A small DC motor needs its pinion. Measure everything from the motor's front face, in mm. The shaft is 2.0 across and ends at 9.5, with a straight knurl 2.17 across from 4.5 to 8.5.

The pinion drives a nylon crown gear at 3:1. The crown has 24 teeth, module 0.5, 20°, on an axis square to the shaft at 15.05. Its teeth lie between 8.05 and 9.05; their roots are 2.7 and their tips 1.6 from the shaft's axis. Keep everything between 3.5 and 12.

The motor gives 2.2 mN m at 4,320 rpm and runs near 9,000 rpm unloaded; a forced wheel can put about 3 mN m on the pinion. The bench presses it on by hand, without a depth gauge, 40,000 times a year.

The bench has no depth gauge, so the bore is blind: the operator presses until the shaft's end meets a 0.8 mm floor. That puts the pinion between 4.3 and 10.3 from the motor.

It is moulded in acetal, to run against nylon. A 3:1 ratio to 24 teeth gives 8 teeth, with a shift of 0.2 to strengthen their roots. The 5.1 mm tip clears the crown's root by 0.15 mm. The teeth are 4 mm long, so the crown's 1 mm face lies well inside them.

The bore is 1.97 mm, a light press on the plain shaft, and the knurl bites in for torque. Only 0.4 mm remains between the knurl and the tooth roots. That is the weak spot, so a smooth hub, 3.6 mm across and 2 mm long, takes the first part of the knurl. A chamfer leads the shaft in.

CAD program (CadQuery, mm):

```python
"""Pinion. z runs from its tip toward the motor. It is pressed on until the shaft's end meets the floor of its bore."""

import math
import cadquery as cq

fine = (0.5, 20)
backlash, root_round = 0.1, 0.3  # the root's radius is in modules
pinion_teeth, pinion_shift, pinion_tip = 8, 0.2, 5.1
pinion_face, pinion_hub_l, pinion_hub_d = 4, 2, 3.6
pinion_press, pinion_floor, pinion_lead = 0.03, 0.8, 0.3
motor_shaft_d = 2


def polar(r, angle):
    return r * math.cos(math.radians(angle)), r * math.sin(math.radians(angle))


def involute_teeth(form, teeth, shift, width, tip_d=None):
    """A spur gear with rounded roots, and one tooth on x."""
    module, alpha = form[0], math.radians(form[1])
    pitch_r = module * teeth / 2
    base_r, root_r = pitch_r * math.cos(alpha), pitch_r - module * (1.25 - shift)
    tip_r = tip_d / 2 if tip_d else pitch_r + module * (1 + shift)
    thickness = module * (math.pi / 2 + 2 * shift * math.tan(alpha)) - backlash / 2

    def half_angle(r):
        roll = math.acos(min(base_r / r, 1))
        return math.degrees(thickness / (2 * pitch_r) + math.tan(alpha) - alpha - math.tan(roll) + roll)

    start_r = max(base_r, root_r + 1.2 * root_round * module)
    radii = (start_r, (start_r + tip_r) / 2, tip_r)
    half_pitch = 180 / teeth

    outline = cq.Workplane("XY").moveTo(*polar(root_r, -half_pitch))
    for k in range(teeth):
        middle = 2 * half_pitch * k
        rise, fall = ([polar(r, middle + side * half_angle(r)) for r in radii] for side in (-1, 1))
        rise_foot, fall_foot = (polar(root_r, middle + side * half_angle(root_r)) for side in (-1, 1))
        outline = (
            outline.lineTo(*rise_foot)
            .lineTo(*rise[0])
            .threePointArc(rise[1], rise[2])
            .lineTo(*fall[2])
            .threePointArc(fall[1], fall[0])
            .lineTo(*fall_foot)
            .lineTo(*polar(root_r, middle + half_pitch))
        )

    def at_foot(edge):
        """Whether an upright edge is at the foot of a tooth, not in the middle of a gap."""
        c = edge.Center()
        angle = math.degrees(math.atan2(c.y, c.x))
        from_tooth = abs((angle + half_pitch) % (2 * half_pitch) - half_pitch)
        return math.hypot(c.x, c.y) < root_r + 0.01 and from_tooth < (half_angle(root_r) + half_pitch) / 2

    return outline.close().extrude(width).edges("|Z").filter(at_foot).fillet(root_round * module)


pinion = (
    involute_teeth(fine, pinion_teeth, pinion_shift, pinion_face, pinion_tip)
    .union(cq.Workplane("XY", origin=(0, 0, pinion_face)).circle(pinion_hub_d / 2).extrude(pinion_hub_l))
    .faces(">Z")
    .workplane(origin=(0, 0, 0))
    .hole(motor_shaft_d - pinion_press, pinion_face + pinion_hub_l - pinion_floor)
)
pinion = (
    pinion.faces(">Z")
    .edges(cq.selectors.RadiusNthSelector(0))
    .chamfer(pinion_lead, pinion_lead / 2)
)

result = pinion
```
